- Upper half of a split pod at the end of an aircraft's arm. It carries the motor and covers the speed controller.
- Datum: the rotor axis where it crosses the arm tube's axis; x outward, z up.
- The 40 mm tube enters from the hub side and ends at x = -44. The pod grips it from x = -85. A 4 mm dowel locates it at x = -66.
- The motor stands on a face at z = 33: a 31.9 mm spigot, four M4 screws from inside on a 46 mm circle. Its shaft hangs 5.5 mm below the face.
- The lower half meets it at z = 0, with a 1.5 mm foam gasket pressed to 1 mm. M4 screws come up at (-77, ±30), (-55, ±30) and (16, ±34.5).
- The controller needs 56 mm of inside width.
- 137 N thrust, 5.7 N m torque; rain and spray.
- 900 a year.

Clamp, motor seat and cover have to stay true to one another, so one piece of 6061 does all three. It is milled in three set-ups, tumbled and anodised. Split at the tube's axis, the half is open to the cutter.

The floor under the motor is 3 mm thick, and the side walls are 2 mm. A 32 mm bore locates the motor and gives its shaft end room.

The neck is 24 mm in radius, which leaves 4 mm round the tube. Thrust puts only 137 N x 46 mm = 6.3 N m into its outer end.

The parting face is cut back by 0.5 mm everywhere except on the pads of the two rim ears. The four neck screws therefore squeeze the tube instead of closing metal on metal, and the gasket gets its 1 mm gap. The ears are 8 mm thick and tapped, with at least 7.5 mm of thread.

The part in build123d (millimetres):

```python
"""Pod top."""

import math
from functools import cache
from build123d import *

CLEAR = {3: 3.4, 4: 4.5, 5: 5.2, 6: 6.6}  # clearance holes by screw size
PRESS = 0.02
TUBE_D = 40
POD_W, POD_END, POD_H, POD_CORNER, POD_CHAMFER, POD_FILLET = 60, 46, 33, 14, 2, 9.5
POD_WALL, POD_FLOOR, POD_ROOM_START, POD_ROOM_CORNER = 2, {"top": 3, "bottom": 2}, -43, 9.5
NECK_R, NECK_START, NECK_END, NECK_GAP, NECK_FILLET = 24, -85, -46, 0.5, 5.5
TUBE_STOP, POD_WAY_R, NECK_GAP_END, RIM_PAD_Y = -44, 17, -28, 31.5  # the halves touch only on the pads of their rim ears
POD_PIN_X = -66
POD_PIN_D = 4
SIDE_SCREW_Z = 26
EAR_T, EAR_W, EAR_R = 8, 70, 5.5
NECK_SCREWS = [(x, y) for x in (-77, -55) for y in (-30, 30)]
RIM_SCREWS = [(16, -34.5), (16, 34.5)]
PILOT_RING_D = 32
MOTOR_PCD = 46


def polar(radius, angle):
    return radius * math.cos(math.radians(angle)), radius * math.sin(math.radians(angle))


def bolt_circle(pcd, count=4, start=45):
    return [polar(pcd / 2, start + 360 * k / count) for k in range(count)]


def half_section(corners, axis="Z"):
    """The half section of a round piece, from its (diameter, place along the axis) corners."""
    with BuildSketch(Plane.XZ) as section:
        Polygon(*[(d / 2, s) if axis == "Z" else (s, d / 2) for d, s in corners], align=None)
    return section.sketch


def across(x, z=0, y=0):
    """A place whose z axis lies along +y."""
    return Pos(x, y, z) * Rot(-90, 0, 0)


UP = (Align.CENTER, Align.CENTER, Align.MIN)


def pod_outline(ears, rim_ears=True):
    """A pod half from above: its box, or the flange with the screw ears."""
    with BuildSketch() as outline:
        with Locations((NECK_START, 0)):
            Rectangle(POD_END - NECK_START, POD_W, align=(Align.MIN, Align.CENTER))
        fillet(outline.vertices().group_by(Axis.X)[-1], POD_CORNER)
        if ears:
            with BuildLine():
                Polyline((NECK_START, EAR_W / 2), (NECK_END, EAR_W / 2), (NECK_END + 14, POD_W / 2), (NECK_END + 14, -POD_W / 2),
                         (NECK_END, -EAR_W / 2), (NECK_START, -EAR_W / 2), close=True)
            make_face()
            if rim_ears:
                with Locations(RIM_SCREWS):
                    Circle(EAR_R)
            fillet([v for v in outline.vertices() if abs(abs(v.Y) - POD_W / 2) < 0.01 and NECK_END < v.X < POD_END - POD_CORNER - 1], POD_FILLET)
    return outline.sketch


def pod_room():
    with BuildSketch() as room:
        with Locations((POD_ROOM_START, 0)):
            Rectangle(POD_END - POD_WALL - POD_ROOM_START, POD_W - 2 * POD_WALL, align=(Align.MIN, Align.CENTER))
        fillet(room.vertices().group_by(Axis.X)[-1], POD_CORNER - POD_WALL)
        fillet(room.vertices().group_by(Axis.X)[0], POD_ROOM_CORNER)
    return room.sketch


def neck_section():
    """The clamp neck of the pod, seen along the tube."""
    with BuildSketch() as section:
        Circle(NECK_R)
        Rectangle(EAR_W + 30, 2 * EAR_T)
        fillet([v for v in section.vertices() if abs(v.X) < NECK_R and v.Y > 1], NECK_FILLET)
    return section.sketch


def pod_half(floor, flange_hole, floor_holes, side_holes=()):
    with BuildPart() as half:
        extrude(pod_outline(False), POD_H)
        chamfer([e for e in half.edges().group_by(Axis.Z)[-1] if e.center().X > NECK_START + 1], POD_CHAMFER)
        extrude(pod_outline(True), EAR_T, dir=(0, 0, 1))
        with BuildSketch(Plane.YZ.offset(NECK_START)):
            Rectangle(EAR_W + 8, POD_H + 1, align=(Align.CENTER, Align.MIN))
            add(neck_section(), mode=Mode.SUBTRACT)
        extrude(amount=NECK_END - NECK_START, mode=Mode.SUBTRACT)
        with BuildSketch(), Locations((NECK_START, 0)):  # relieved, so that the screws squeeze the tube and the gasket
            Rectangle(NECK_GAP_END - NECK_START, 2 * EAR_W, align=(Align.MIN, Align.CENTER))
            Rectangle(POD_END - NECK_START, 2 * RIM_PAD_Y, align=(Align.MIN, Align.CENTER))
        extrude(amount=NECK_GAP, mode=Mode.SUBTRACT)
        extrude(pod_room(), POD_H - floor, mode=Mode.SUBTRACT)
        seat = [(0, NECK_START), (TUBE_D, NECK_START), (TUBE_D, TUBE_STOP), (2 * POD_WAY_R, TUBE_STOP), (2 * POD_WAY_R, -35), (0, -35)]
        revolve(half_section(seat, "X"), Axis.X, mode=Mode.SUBTRACT)
        for places, d in [(NECK_SCREWS + RIM_SCREWS, flange_hole), ([(POD_PIN_X, 0)], POD_PIN_D - PRESS), *floor_holes]:
            with Locations(places):
                Cylinder(d / 2, POD_H, align=UP, mode=Mode.SUBTRACT)
        for x in side_holes:
            with Locations(across(x, SIDE_SCREW_Z)):
                Cylinder(CLEAR[3] / 2, POD_W, mode=Mode.SUBTRACT)
    return half.part


@cache
def make_pod_top():
    return pod_half(POD_FLOOR["top"], 4, [(bolt_circle(MOTOR_PCD), CLEAR[4]), ([(0, 0)], PILOT_RING_D)])


result = make_pod_top()
```
